- Pedestal between a mower's top panel and its camera head; 100,000 a year, outdoors.
- Datum: the head's flat underside, midway between its two rear screws. Left (x), forward (y) and up are positive.
- Head: underside 94 mm wide. Two M4 screws at (±34, 0) pass through into panel bosses at -6. Four 3.5 mm thread-forming screws come down at (±22, 14) and (±22, 36). Its underside has a pocket 8 mm across and 0.7 deep at (0, 36).
- Two lead seals, 12 mm across, at (±8, 1) and a breather, 9 mm across, at (-21.5, 1) stand out under the head by up to 2.5 mm. The leads go on down into the foot.
- Panel: two more M4 screws at (±33.5, 80), on bosses at -41.5. Its surface, supplied as data, falls from -6 at y = -10 to about -51 at y = 92. Four screws that hold the panel down stand under the foot, at (±30, 62) and (±34, 18), on 9.5 mm bosses; their heads, 7 mm across, reach up to about -28.5 and -10.
- A lamp window, 38 x 8 x 1.5 mm, looks forward at y = 53, height -9.5.
- Someone may lean on the head with 200 N.

The foot turns a sloping, curved panel into a level seat. I mould it in ASA for sunlight, as a hollow cover with side walls of about 2.5 mm, open below.

A low skirt, 110 mm wide, follows the panel with a gap of 0.1 mm. A narrower pedestal rises from it to the head. The front screws sit in 8 mm wells on 11.5 mm bosses. The rear screws pass through 9 mm bosses that stand on the panel's own. Even if these two took the whole 200 N, their 95 mm² would see 2 MPa.

Four more bosses have 2.9 mm pilots, 10 mm deep, for the head's screws. A rounded slot of 42 x 12.6 mm passes the leads and breather.

The lamp's window lies in a rebate with 0.2 mm of play all round, formed by a slide from the front. The sprue enters the flat top where the head's pocket clears its stub.

CAD program (FreeCAD, mm):

```python
"""Vision foot.

x points left, -y ahead and z up; the brief's datum lies at (0, -278, 237).
The shell is the surface of the panel, given by SHELL_ROWS.
"""

import math
import FreeCAD as App
import Part
from FreeCAD import Vector

THIN = 2.5  # trim and head
BOND = 0.1  # gap to the panel
DRAFT = 1
THIN_COVE = THIN / 2
FLAT = App.Placement()
FRONT = App.Placement(Vector(0, 0, 0), App.Rotation(Vector(1, 0, 0), 90))
PILOT = 2.8
BOSS = 7.5
M4_CLEAR = 4.5
SHELL_ROWS = [
    (-420, 126, 68, 118, 72, 117, 75, 115, 77, 112),
    (-419, 146, 76, 139, 78, 133, 80, 123, 81, 112),
    (-407, 159, 81, 152, 87, 144, 97, 128, 99, 112),
    (-387, 174, 85, 169, 107, 158, 151, 131, 155, 112),
    (-355, 196, 87, 192, 117, 180, 181, 135, 184, 112),
    (-310, 218, 88, 214, 122, 201, 198, 145, 202, 112),
    (-255, 236, 84, 231, 119, 220, 198, 158, 202, 114),
    (-200, 246, 77, 240, 114, 229, 198, 168, 202, 118),
    (-159, 250, 71, 244, 107, 231, 196, 173, 202, 124),
    (-135, 252, 67, 245, 96, 232, 190, 175, 200, 130),
    (-121, 254, 66, 246, 85, 233, 127, 203, 146, 138),
    (-90, 257, 67, 249, 85, 234, 107, 214, 114, 160),
    (-30, 258, 70, 250, 86, 240, 99, 226, 104, 180),
    (30, 253, 70, 247, 82, 242, 89, 232, 92, 195),
    (65, 250, 69, 245, 76, 240, 81, 230, 84, 205),
    (72, 242, 62, 238, 69, 233, 76, 226, 79, 206),
    (75, 214, 55, 212, 62, 211, 68, 209, 70, 206),
]
ENGRAVED = 0.4  # depth of the recesses in the pedestal's sides
FOOT = [(17, -358), (24, -370), (45, -370), (55, -357), (55, -268)]
FOOT_ROOF = [(-373, 196.5, 192), (-344, 214, 205), (-329, 222, 212), (-265, 236, 233)]  # y, z of the top and of its edge
PEDESTAL = [(208, [(22, -333), (40.5, -346), (45, -346), (52, -318), (52, -268.5)]), (237, [(22, -332), (39.5, -338), (43.5, -338), (47, -318), (47, -269.5)])]
PEDESTAL_ROOM = [(200, [(23, -330.7), (41.8, -345), (43.4, -345), (49.5, -317), (49.5, -271)]), (234.5, [(23, -329.5), (40.2, -336), (41.6, -336), (44.7, -317), (44.7, -272)])]
PEDESTAL_RECESS, PEDESTAL_RIM = [(56, -315), (56, -273)], 2  # in both sides, inside a rim
LAMP, LAMP_Y, LAMP_Z = (38, 8), -331.3, 227.5
FOOT_SCREW, HEAD_SCREW = (33.5, -358, 195.5), (34, -278, 231)  # x, y, top of the panel's boss
HEAD_Z = 237
HEAD_LEAD_Y = -279
VISION_BOARD_AT = (0, -303, 246.5)
VISION_SCREWS = [(22, -11), (22, 11)]


def slope(degrees):
    return math.tan(math.radians(degrees))


def whole(half):
    """A half outline and its mirror image."""
    return [*half, *((-c[0], *c[1:]) for c in reversed(half) if c[0])]


def both(spots):
    """Each spot on the left and on the right."""
    return [(side * s[0], *s[1:]) for s in spots for side in (1, -1)]


def oblong(wide, long, radius=0, x=0, y=0):
    return [(x + a * wide / 2, y + b * long / 2, radius) for a, b in ((-1, -1), (1, -1), (1, 1), (-1, 1))]


def outline(corners, z=0, inset=0, at=FLAT):
    """The wire of an outline at height z over the plane, moved inward by inset."""
    points = [Vector(c[0], c[1], z) for c in corners]
    hand = math.copysign(1, sum(a.x * b.y - a.y * b.x for a, b in zip(points, points[1:] + points[:1])))
    turns = []
    for k, corner in enumerate(corners):
        a = (points[k] - points[k - 1]).normalize()
        b = (points[(k + 1) % len(points)] - points[k]).normalize()
        p = points[k] + Vector(-a.y - b.y, a.x + b.x, 0) * (hand * inset / (1 + a.dot(b)))
        if len(corner) > 2 and corner[2]:
            radius = corner[2]
            half = math.acos(a.dot(b)) / 2
            middle = p + (b - a).normalize() * (radius * (1 / math.cos(half) - 1))
            turns.append([p - a * (radius * math.tan(half)), middle, p + b * (radius * math.tan(half))])
        else:
            turns.append([p])
    edges = []
    for turn, following in zip(turns, turns[1:] + turns[:1]):
        if len(turn) == 3:
            edges.append(Part.Arc(*turn).toShape())
        edges.append(Part.LineSegment(turn[-1], following[0]).toShape())
    wire = Part.Wire(edges)
    wire.Placement = at
    return wire


def lofted(*wires):
    return Part.makeLoft(list(wires), True, True)


def block(corners, start, end, inset=0, draft=DRAFT, at=FLAT):
    """An outline drawn from start to end; it narrows on the way by the draft."""
    if not draft:
        return Part.Face(outline(corners, start, inset, at)).extrude(at.Rotation.multVec(Vector(0, 0, end - start)))
    return lofted(outline(corners, start, inset, at), outline(corners, end, inset + abs(end - start) * slope(draft), at))


def post(x, y, start, end, d, draft=DRAFT):
    """A round boss or core pin, d across at start; it narrows toward end by the draft."""
    long = abs(end - start)
    return Part.makeCone(d / 2, d / 2 - long * slope(draft), long, Vector(x, y, start), Vector(0, 0, math.copysign(1, end - start)))


def sharp_edges(solid, inside, where):
    """The edges at which two faces meet in a sharp inside corner, or in an outside one; where picks them by their middles."""
    found = []
    for edge in solid.Edges:
        middle = edge.valueAt((edge.FirstParameter + edge.LastParameter) / 2)
        faces = solid.ancestorsOfType(edge, Part.Face)
        if len(faces) != 2 or not where(middle):
            continue
        a, b = (face.normalAt(*face.Surface.parameter(middle)) for face in faces)
        if math.degrees(a.getAngle(b)) > 45 and solid.isInside(middle + (a - b) * 0.05, 1e-6, True) == inside:
            found.append(edge)
    return found


def coved(room, radius, where):
    """A room with its edges rounded: cut from a body, it leaves round inside corners."""
    solid = room.Solids[0]
    return solid.makeFillet(radius, sharp_edges(solid, False, where))


def shell_row(t):
    """The shell's row at t, on the cubic B-spline whose control rows are SHELL_ROWS."""
    spans = len(SHELL_ROWS) - 3
    knots, k = [0, 0, 0, *range(spans + 1), spans, spans, spans], min(max(int(t), 0), spans - 1)
    rows = [list(r) for r in SHELL_ROWS[k:k + 4]]
    for step in (1, 2, 3):
        for j in range(3, step - 1, -1):
            share = (t - knots[j + k]) / (knots[j + k + 4 - step] - knots[j + k])
            rows[j] = [a + (b - a) * share for a, b in zip(rows[j - 1], rows[j])]
    return rows[3]


def hood_point(t, s):
    y, crown, x, z, *_ = shell_row(t)
    return Vector(x * s, y, crown + (z - crown) * s * s)


def cheek_point(t, s):
    y, _, *handles = shell_row(t)
    weights = [(1 - s) ** 3, 3 * s * (1 - s) ** 2, 3 * s * s * (1 - s), s ** 3]
    return Vector(sum(w * x for w, x in zip(weights, handles[::2])), y, sum(w * z for w, z in zip(weights, handles[1::2])))


def shell_section(t):
    """Points and normals across the hood and down the left cheek."""
    def sample(point, s):
        return point(t, s), (point(t, s + 0.01) - point(t, s - 0.01)).cross(point(t + 0.01, s) - point(t - 0.01, s)).normalize()
    return [sample(hood_point, k / 2) for k in range(3)], [sample(cheek_point, k / 8) for k in range(9)]


def spline(points):
    curve = Part.BSplineCurve()
    curve.interpolate(Points=points, Parameters=[float(k) for k in range(len(points))])
    return curve.toShape()


def skin(inset=0):
    """The body under the shell's outer face, or under a face that lies inset below it."""
    def other(line):
        return [Vector(-p.x, p.y, p.z) for p in reversed(line)]

    spans, wires = len(SHELL_ROWS) - 3, []
    for t in [*(k / 3 for k in range(3 * spans - 2)), *(spans - k / 9 for k in range(7, -1, -1))]:
        hood, cheek = shell_section(t)
        above, beside = hood[-1][1], cheek[0][1]
        mitre = (above + beside) * (1 / (1 + above.dot(beside)))
        top = [p - (n + (mitre - above) * (j / 2)) * inset for j, (p, n) in enumerate(hood)]
        side = [p - (n + (mitre - beside) * (1 - j / 8)) * inset for j, (p, n) in enumerate(cheek)]
        if t in (0, spans):
            level = top[0].y
            top, side = ([Vector(p.x, level, p.z) for p in line] for line in (top, side))
        lines = (other(side), other(top)[:-1] + top, side)
        wires.append(Part.Wire([*(spline(line) for line in lines), Part.LineSegment(side[-1], lines[0][0]).toShape()]))
    return Part.makeLoft(wires, True, False, False, 8)


def foot_roof(drop):
    return lofted(*(outline(whole([(57, 170), (57, edge - drop), (45, top - drop)]), -y, at=FRONT) for y, top, edge in FOOT_ROOF))


def vision_spots():
    return [(x, VISION_BOARD_AT[1] + y) for x, y in both(VISION_SCREWS)]


def lamp_opening():
    rebate = block(oblong(LAMP[0] + 0.4, LAMP[1] + 0.4, 1.2, y=LAMP_Z), -LAMP_Y, 400, draft=0, at=FRONT)
    relief = block(oblong(1.4, 5, 0.5, LAMP[0] / 2, LAMP_Z), -LAMP_Y, 400, draft=0, at=FRONT)  # for the stub of the window's gate
    window = block(oblong(LAMP[0] - 3, LAMP[1] - 3, 1, y=LAMP_Z), 329, 340, draft=0, at=FRONT)
    return rebate.fuse([relief, window]).removeSplitter()


foot = block(whole(FOOT), 180, 240, 0, 1.5).common(foot_roof(0))
foot = foot.fuse(lofted(*(outline(whole(half), z) for z, half in PEDESTAL)))
recessed = lofted(*(outline(whole(half), z, ENGRAVED) for z, half in PEDESTAL))
foot = foot.cut(block(whole(PEDESTAL_RECESS), PEDESTAL[0][0], HEAD_Z, draft=0).cut([foot_roof(-PEDESTAL_RIM), recessed]))
low = block(whole(FOOT), 179, 239, THIN, 1.5).common(foot_roof(3.2))
high = lofted(*(outline(whole(half), z) for z, half in PEDESTAL_ROOM))
foot = foot.cut([coved(low, THIN_COVE, lambda p: p.z > 180 and p.y < HEAD_LEAD_Y), coved(high, THIN_COVE, lambda p: p.z > LAMP_Z)])
foot = foot.cut(skin(-BOND))
posts = [post(x, y, z, 215, 11.5, -DRAFT).common(foot_roof(1)) for x, y, z in both([FOOT_SCREW])]
posts += [post(x, y, z, HEAD_Z - 1, 9, -DRAFT) for x, y, z in both([HEAD_SCREW])]
posts += [post(x, y, HEAD_Z - 12, HEAD_Z - 1, BOSS, -DRAFT) for x, y in vision_spots()]
foot = foot.fuse(posts)
groove = block(whole([(22.5, -372), (21, -348)]), 190, 220, 0, -DRAFT).cut(block(whole([(18, -374), (18, -351)]), 190, 220))
foot = foot.cut(groove.cut(foot_roof(1.4)))
holes = [post(x, y, z + THIN, 220, 8, -DRAFT) for x, y, z in both([FOOT_SCREW])]
holes += [post(x, y, z, z + 7, M4_CLEAR, -DRAFT) for x, y, z in both([FOOT_SCREW, HEAD_SCREW])]
holes += [post(x, y, HEAD_Z, HEAD_Z - 10, PILOT + 0.1, 0.8) for x, y in vision_spots()]
holes += [block(oblong(42, 12.6, 6, -6, HEAD_LEAD_Y), 230, 240, draft=0)]
foot = foot.cut([*holes, lamp_opening()])

result = foot.removeSplitter()
Part.show(result)
```
